Small rockers keep a microrobot's actuator on its line. Each turns on a hinge fixed to the frame, and this part is that hinge.

- Measured outward from the frame's front plate, the hinge's middle is at 0.825 mm and the rocker's block ends at 1.55 mm.
- Up to the hinge the part is bonded between skins that are glued to a shelf, which reaches 0.39 mm from the plate. Beyond it, it is bonded between the skins of the rocker. All skins are 1.8 mm wide.
- Motion: up to 30° either way from straight at 330 Hz, with a rest position 8.5° off straight.
- Turning stiffness: no more than 0.01 N mm a radian, so that the guide takes little from the motor.
- No play is allowed, and it can't be lubricated.
- 80 a year.

With no play and no oil, a bending film is the natural hinge. The stiffness limit sets its thickness: polyimide of 0.025 mm, 1.8 mm wide over a free length of 0.65 mm, has 2,500 × 1.8 × 0.025³/12/0.65 = 0.009 N mm a radian. Film of twice the thickness would have eight times that.

The same free length keeps the strain low. At 30° bending gives 0.0125 × 0.52/0.65 = 1.0%, and polyimide yields at about 3%.

The film keeps the full width of the skins, which resists sideways push and twist. It runs 0.5 mm back from the hinge to the front plate and 0.4 mm forward into the rocker's block, for bonding. It is laser-cut flat as a ply of the guide's panel, and is shown bent by the 8.5° at which it rests.

The part in FreeCAD (millimetres):

```python
"""Guide ground film. The origin is the hinge's middle, 0.825 mm outward from the front plate; x points outward, y along the hinge and z through the film.
MAIN_GAPS, CRANK and BIAS belong to the linkage by which the actuator drives a wing; here they only give the angle at which the guide rests."""

import FreeCAD as App
import Part
from FreeCAD import Vector
from math import asin, degrees, radians, tan

FILM = 0.025  # polyimide of 2.5 GPa, in the wing hinges and the guides
LINK_W = 1.8
MAIN_GAPS = (1.5, 1.2, 0.3)
GUIDE_GAPS = (0.65, 0.65, 0.2)
LINK_L = 0.5
BLOCK_L = 0.4
CRANK = 0.5
BIAS = 10  # degrees; the wing rests so far from mid-stroke, since the actuator only lengthens
ROCKER = 0.6


def stagger(gaps):
    """How far the drive flexure lies outward of the ground flexure. The coupler then leans with the crank, and the load doesn't gather the bend at one edge."""
    return (gaps[0] - gaps[1]) / 2


def drive_pivot(gaps, crank, angle):
    return App.Rotation(Vector(0, 0, 1), angle).multVec(Vector(stagger(gaps), crank, 0))


MAIN_PIVOT = drive_pivot(MAIN_GAPS, CRANK, BIAS)
PULL = stagger(MAIN_GAPS) - MAIN_PIVOT.x  # how far the actuator's moving end rests short of its place at mid-stroke
GUIDE_BIAS = degrees(asin(PULL / ROCKER))


def flexure_radius(gap, angle):
    return gap / 2 / tan(radians(angle / 2))


back = LINK_L
gap = GUIDE_GAPS[0]
thickness = FILM
angle = GUIDE_BIAS
radius = flexure_radius(gap, angle)
centre = Vector(-gap / 2, -LINK_W / 2, -radius)


def bent(x, z, turn):
    """A point of the film's profile, x along the film and z from its middle, turned about the bend's centre."""
    return centre + App.Rotation(Vector(0, 1, 0), turn).multVec(Vector(x, 0, radius + z))


low, high = -thickness / 2, thickness / 2
profile = Part.Wire([
    Part.makeLine(bent(-back, low, 0), bent(0, low, 0)),
    Part.Arc(bent(0, low, 0), bent(0, low, angle / 2), bent(0, low, angle)).toShape(),
    Part.makeLine(bent(0, low, angle), bent(BLOCK_L, low, angle)),
    Part.makeLine(bent(BLOCK_L, low, angle), bent(BLOCK_L, high, angle)),
    Part.makeLine(bent(BLOCK_L, high, angle), bent(0, high, angle)),
    Part.Arc(bent(0, high, angle), bent(0, high, angle / 2), bent(0, high, 0)).toShape(),
    Part.makeLine(bent(0, high, 0), bent(-back, high, 0)),
    Part.makeLine(bent(-back, high, 0), bent(-back, low, 0)),
])
film = Part.Face(profile).extrude(Vector(0, LINK_W, 0))

result = film
Part.show(result)
```
